An infrared sensor under the deck looks up to see whether a pod's door hangs above it. It needs a window that passes infrared, holds back visible room light and closes the deck against dirt.

The opening is 14 x 33 with R1 corners, in painted aluminium sheet 1.52 thick. Measured from the deck's underside at the middle of the opening:

- The sensor's face, 11 x 31, lies 2.48 below.
- A stiffening rib stands 16 to one side of the middle, along the long edge.

The top is wiped with diluted isopropanol and should have no step that holds dirt. The window is fitted from below before the cover goes on the machine, and never has to come out. Nothing loads it but the wiping hand. We build 50 machines a year, with one window in each.

Dark acrylic of an infrared grade is window and filter in one. At 50 a year it is milled from sheet, which needs no mould.

The piece has two steps. The upper one, 13.6 x 32.6, fills the opening with 0.2 of play a side. It is 1.52 high, the same as the deck, so the top lies flush for wiping. But the play leaves a groove 0.2 wide and 1.52 deep all round, which would hold dirt and alcohol. So it is filled from above with the rim's glue, which is wiped off level with the deck before the cover goes on the machine. The glue is a two-part epoxy without solvent, which would let the filling sink as it dries and could craze the acrylic.

The lower step is a rim 22 x 41 and 1.5 thick, which is glued to the deck's underside. It reaches 4 past the opening all round, for about 430 mm² of glue. A hand that presses from above loads only this glue and the groove's. It ends 5 from the rib, and its underside stays 1 above the sensor.

Acrylic can craze under alcohol, so repeated wiping with the diluted isopropanol is to be tested.

The model, in OpenSCAD:

```openscad
// Deck window. Origin: on the deck's underside. An infrared filter over the door sensor.

$fn = 96;

SHEET = 1.52;
WINDOW = [14, 33];
WINDOW_RIM = 4;
WINDOW_RIM_T = 1.5;
eps = 0.01;

module rounded(w, h, radius) {
    offset(r = radius)
        square([w - 2 * radius, h - 2 * radius], center = true);
}

module window() {
    union() {
        translate([0, 0, -eps])
            linear_extrude(SHEET + eps)
                rounded(WINDOW[0] - 0.4, WINDOW[1] - 0.4, 1); // the play is filled with the rim's glue, level with the deck
        translate([0, 0, -WINDOW_RIM_T])
            linear_extrude(WINDOW_RIM_T)
                rounded(WINDOW[0] + 2 * WINDOW_RIM, WINDOW[1] + 2 * WINDOW_RIM, 3);
    }
}

window();
```
